A pulley turns an exoskeleton's elbow. Two 1.2 mm steel ropes, one for each direction, end in a shared nipple of 5 × 9 mm. Ten a year. Datum: the lower face and the elbow axis; 0° lies along the forearm.

- 60 mm of rope must turn the joint by 115°.
- Both ropes run 6.5 mm above the datum and leave on opposite sides, up the upper arm, each leaning in by 1.8°. The joint's stops are 150° apart, the first with the arm straight.
- Rope pull up to 510 N; net torque up to 14 Nm.
- A 6 mm dowel at radius 26, 0°, stands 5 mm into the pulley and takes the torque.
- A 1.4 mm spring leg at radius 20.7, 180°, stands 3.8 mm in.
- It sits on a 14 mm metal sleeve; a washer holds it 13 mm above the datum.
- A flat plate with windows lies against the underside and shuts the nipple in.
- A fixed 1.5 mm wire passes round the rim, with its inner side at radius 31.3 and its top no more than 7.3 mm above the datum.

A stroke of 60 mm over 115° (2 rad) sets the rope's radius at 30 mm. The rim is 31 mm, so the rope lies 0.4 mm below it and the fixed wire is cleared by 0.3, or by 0.2 at 61°, where the rim's screw draws the pulley 0.1 mm off centre.

The nipple sits at −75°. At either stop its direction is still about 17° short of where the working rope leaves, so both ropes always lie on the groove. A bell mouth with flanks of about 3.5 mm radius leads them in. It is cut 5.6 mm to each side, where each flank runs out level with the groove's floor, to 0.01 mm, which is less than a print shows. Cut only 4.9 mm to each side, and with its flanks 0.15 mm below the floor, it would end in steps of 0.2 mm, and the rope would turn by about 29° on their sharp edges.

At 14 Nm the dowel presses with 540 N on its 5 mm of length, about 20 MPa, which a tough resin bears. Printing also makes the underside pockets that leave four spokes, a 2.5 mm wall behind the groove and a 2.5 mm top.

The bore is 14.2 mm. A radial hole from the rim at 61° takes a thread-forming screw that presses on the sleeve and removes the play.

The part in CadQuery (millimetres):

```python
"""Elbow pulley. Its lower face lies on z = 0; TENDON_Z, SPRING_TOP, SPRING_TIP_Z, DOWEL_TOP and RIM_SCREW_Z count from a plane PLATE_Z below it."""

import math
import cadquery as cq

PLAY = 0.2
TENDON_Z = 16.5
HUB_R = 31
SPRING_R = 20.5
SPRING_WIRE = 1.4
SPRING_BEND = 2.8
SPRING_TOP = 0.5
SPRING_LEGS = (4, 10.5)
STOP_R = 26
HUB_SLEEVE_D = 14  # the metal sleeve carries the clamping force under the washer, so that the printed pulley doesn't
PLATE_Z = 10
PULLEY_PITCH_R, PULLEY_T, PULLEY_GROOVE_W = 30, 13, 2
DOWEL_D = 6
DOWEL_TOP = 15
NIPPLE_D, NIPPLE_L, NIPPLE_R, NIPPLE_ANGLE, NIPPLE_FLARE = 5, 9, 22, -75, 3.5
TENDON_D = 1.2
RIM_SCREW_AT = 61
RIM_SCREW_Z = 20.4
RIM_SCREW_D = 2.5
RIM_THREAD_L = 8
SPRING_LEG_R = math.hypot(SPRING_R, SPRING_BEND)
SPRING_TIP_Z = SPRING_TOP + SPRING_BEND + SPRING_LEGS[1]


def polar(radius, angle, z=0.0):
    return (radius * math.cos(math.radians(angle)), radius * math.sin(math.radians(angle)), z)


def turned(*profile):
    """A solid about z from (radius, z) corners."""
    return cq.Workplane("XZ").polyline(profile).close().revolve(360, (0, 0), (0, 1))


def rim_screw_place(radius):
    """On the pulley, z pointing out along the rim's screw."""
    return cq.Workplane(cq.Plane(polar(radius, RIM_SCREW_AT, RIM_SCREW_Z - PLATE_Z), (0, 0, 1), polar(1, RIM_SCREW_AT)))


root, middle, half, way = PULLEY_PITCH_R - TENDON_D / 2, TENDON_Z - PLATE_Z, PULLEY_GROOVE_W / 2, TENDON_D + PLAY
pulley = turned((0, 0), (HUB_R, 0), (HUB_R, middle - half), (root, middle - TENDON_D / 2), (root, middle + TENDON_D / 2), (HUB_R, middle + half),
                (HUB_R, PULLEY_T - 0.4), (HUB_R - 0.4, PULLEY_T), (0, PULLEY_T))

# pockets between four spokes
pocket_h = PULLEY_T - 2.5
pockets = (
    cq.Workplane()
    .circle(root - 2.5)
    .circle(HUB_SLEEVE_D / 2 + 3)
    .extrude(pocket_h)
    .cut(cq.Workplane().rect(2 * HUB_R, DOWEL_D + 5).extrude(pocket_h))
    .cut(cq.Workplane().rect(2 * HUB_R, 2.5).extrude(pocket_h).rotate((0, 0, 0), (0, 0, 1), NIPPLE_ANGLE))
    .cut(cq.Workplane(origin=polar(NIPPLE_R + 2, NIPPLE_ANGLE)).circle(NIPPLE_D + 2).extrude(pocket_h))
    .edges("|Z")
    .filter(lambda e: abs(abs(e.Center().y) - (DOWEL_D + 5) / 2) < 0.01)
    .fillet(1.5)
)
pulley = pulley.cut(pockets)

pulley = (
    pulley
    .union(rim_screw_place(root - 1).circle(2.4).extrude(-(root - HUB_SLEEVE_D / 2 - 2)))
    .cut(rim_screw_place(HUB_R).circle(0.42 * RIM_SCREW_D).extrude(-RIM_THREAD_L))
    .cut(rim_screw_place(HUB_R - RIM_THREAD_L).circle(RIM_SCREW_D / 2 + 0.15).extrude(-(HUB_R - RIM_THREAD_L)))
    .cut(cq.Workplane().circle((HUB_SLEEVE_D + PLAY) / 2).extrude(PULLEY_T))
    .cut(cq.Workplane(origin=(-SPRING_LEG_R, 0, 0)).circle(SPRING_WIRE).extrude(SPRING_TIP_Z - PLATE_Z + 1))
    .cut(cq.Workplane(origin=(STOP_R, 0, 0)).circle(DOWEL_D / 2 + PLAY / 2).extrude(DOWEL_TOP - PLATE_Z + PLAY))
)

# the tendon's nipple and its way to the groove
nipple = cq.Workplane(origin=(NIPPLE_R, 0, 0)).circle(NIPPLE_D / 2 + 0.1).extrude(NIPPLE_L + 0.2)
channel = cq.Workplane(origin=(NIPPLE_R, 0, 0)).box(HUB_R, 2 * way, middle + TENDON_D, centered=(False, True, False))

# a bell mouth, so that the tendons turn round no edge
bend = math.sqrt((root - NIPPLE_FLARE) ** 2 - (way + NIPPLE_FLARE) ** 2)
mouth = 2 * (way + NIPPLE_FLARE) * root / (root - NIPPLE_FLARE)  # out to where the flanks touch the groove's floor
mouth_place = (bend, 0, middle - TENDON_D)
bell = (
    cq.Workplane(origin=mouth_place)
    .box(HUB_R, mouth, 2 * TENDON_D, centered=(False, True, False))
    .cut(
        cq.Workplane(origin=mouth_place)
        .pushPoints([(0, -(way + NIPPLE_FLARE)), (0, way + NIPPLE_FLARE)])
        .circle(NIPPLE_FLARE - 0.01)
        .extrude(2 * TENDON_D)
    )
)
for tool in (nipple, channel, bell):
    pulley = pulley.cut(tool.rotate((0, 0, 0), (0, 0, 1), NIPPLE_ANGLE))

result = pulley
```
